- Joins a solid tyre to the output hub of a wheel gearbox on a guided vehicle.
- Datum: the hub's flange face, z outward along the axle.
- Hub: flange 156 mm across; spigot 120 mm across and 50 mm long; eight M6 threads, 10 mm deep, on a 140 mm circle.
- Tyre: polyurethane, bore 172 mm, width 50 mm, for bonding, flush with the flange face.
- Nothing may stand further out than z = 55.
- Torque 150 N m at peak; wheel load up to 1,550 N.
- Factory floors, dry. Tyres wear and must come off with the rim, leaving the gearbox in place.
- 100 a year.

This is a ring between two given diameters, so it is turned from thick C45 tube and blackened. The outside is 172 for the tyre and the bore 120.04, which centres on the hub's spigot with 0.04 of play. Length is 50, to support the tyre over its full width.

Eight 6.6 mm holes on the 140 circle take M6 screws from outside, so rim and tyre come off together. The outer end is recessed by 9 to a diameter of 156. The screw heads, 6 high, then lie 3 below the end face. This leaves 41 of metal under them, and a 50 long screw enters the hub by 9.

Friction carries the torque. With 7 kN in each screw, 8 x 7,000 x 0.15 x 0.07 = 588 N m against 150.

The solid section makes the rim about 4.0 kg. Aluminium would be lighter; the loads do not ask for steel.

CAD program (build123d, mm):

```python
"""Wheel rim."""

from math import cos, radians, sin
from types import SimpleNamespace as Sizes
from build123d import *

TYRE_W = 50
RIM_D = 172
HUB_D = 120
RIM_PCD = 140
PITCH = {3: 0.5, 4: 0.7, 5: 0.8, 6: 1, 8: 1.25, 10: 1.5, 12: 1.75}
CLEAR = {3: 3.4, 4: 4.5, 5: 5.5, 6: 6.6, 8: 9, 10: 11}
X, Y, Z = Vector(1, 0, 0), Vector(0, 1, 0), Vector(0, 0, 1)
HOLE_TABLE = []  # the drilled holes of the piece built last


def at(origin, z=Z, x=None):
    """A place whose z axis points out of a face."""
    return Plane(origin=origin, z_dir=z, x_dir=x or (Y if abs(Vector(z).X) > 0.9 else X - Vector(z) * Vector(z).dot(X))).location


def circle_of(count, d, z, start=0, way=Z):
    return [at((d / 2 * cos(a), d / 2 * sin(a), z), way) for a in (radians(start + 360 * k / count) for k in range(count))]


def outline(points):
    """A closed outline. A third number rounds that corner, or chamfers it if negative."""
    if sum(a[0] * b[1] - b[0] * a[1] for a, b in zip(points, points[1:] + points[:1])) < 0:
        points = points[::-1]
    with BuildSketch() as sketch:
        Polygon(*[p[:2] for p in points], align=None)
        for u, v, size in (p for p in points if len(p) == 3):
            corner = sketch.vertices().sort_by_distance((u, v, 0))[0]
            fillet(corner, size) if size > 0 else chamfer(corner, -size)
    return sketch.sketch


def turned(points, mode=Mode.ADD):
    """Revolves an outline of (radius, z) about Z."""
    revolve(Plane.XZ * outline(points), Axis.Z, mode=mode)


def drilled(places, d, depth, blind=False, tap=False, sink=0, ream=False, pitch=None):
    """Drilled holes. A blind one ends in the drill's point, three pitches under its thread."""
    pitch = pitch or PITCH.get(d)
    core, floor = (round(d - pitch, 1), depth + 3 * pitch) if tap else (d, depth)
    side = [(sink / 2, 0), (d / 2, (d - sink) / 2)] if sink else [(d / 2, 0)]
    side += [(d / 2, -depth)] + [(core / 2, -depth), (core / 2, -floor)] * (blind and tap)
    with BuildPart() as drill:
        turned([(0, 0), *side, (0, -floor - 0.3 * core if blind else -depth)])
    with Locations(*places):
        add(drill.part, mode=Mode.SUBTRACT)
    HOLE_TABLE.extend(Sizes(place=p, d=d, core=core, depth=depth, floor=floor, blind=blind, tap=tap, sink=sink, ream=ream, pitch=pitch) for p in places)


with BuildPart() as part:
    turned([(HUB_D / 2 + 0.02, 0, -1), (RIM_D / 2, 0, -1), (RIM_D / 2, TYRE_W, -1), (78, TYRE_W, -1), (78, TYRE_W - 9), (HUB_D / 2 + 0.02, TYRE_W - 9)])
    drilled(circle_of(8, RIM_PCD, TYRE_W - 9), CLEAR[6], TYRE_W - 9)

result = part.part
```
